Needed, 400 a year: a threaded seat for the hand knob that fixes the height of a calf support.
- The support hangs on an 8 mm square steel bar that slides inside a 12 mm square steel post with 2 mm corner radii. The bar has play in the post and must not rattle once it is locked.
- The post has a 5.5 mm hole through one corner, along the diagonal.
- The knob has an M5 stud, 12 mm long. Its tip meets the bar's edge 5.7 mm from the post's axis, and its hub then stands 17.7 mm from that axis.
- The locked bar must carry 230 N downward. A hand turns the knob with about 1.5 N m.

Clamping along the diagonal drives the bar into the opposite corner of the post, so one screw takes up the play in both directions. At 1.5 N m an M5 screw presses with 1.5 / (0.2 x 0.005) = 1.5 kN. Friction at the tip and on the two far faces then holds about 540 N, against the 230 asked.

The boss is turned from 10 mm mild steel, tapped and welded on. A 90° vee milled across its foot sits on the post's corner and squares the thread to the diagonal by itself. Above the vee 7.5 mm of full thread remains, one and a half diameters. The top ends 16 mm from the post's axis, so the knob's hub stays more than 1 mm clear even when the bar's play is taken up.

The part in build123d (millimetres):

```python
"""Corner boss. Its vee sits on the corner of a square tube, so that the screw drives the bar into the opposite corner.

z runs outward along the screw from the apex of the vee, where the post's two faces would meet, 8.5 mm from the post's axis.
"""

from build123d import *

CORNER_BOSS = (10, 11)


def outline(points, plane=Plane.XY):
    """A closed outline; a third number at a point rounds that corner."""
    with BuildSketch() as sketch:
        Polygon(*[p[:2] for p in points], align=None)
        for x, y, radius in (p for p in points if len(p) > 2):
            fillet(sketch.vertices().sort_by_distance((x, y, 0))[0], radius)
    face = sketch.face()
    return plane * (face if face.normal_at().Z > 0 else -face)


def turned(points):
    """Revolves a half section of (radius, z) points."""
    revolve(outline(points, Plane.XZ), Axis.Z)


def corner_boss_section():
    d, h = CORNER_BOSS
    return [(2.5, -3.5), (d / 2, -3.5), (d / 2, h - 4), (d / 2 - 0.5, h - 3.5), (2.5, h - 3.5)]


with BuildPart() as boss:
    turned(corner_boss_section())
    extrude(outline([(0, 0), (-6, -6), (6, -6)], Plane.XZ), 10, both=True, mode=Mode.SUBTRACT)

result = boss.part
```
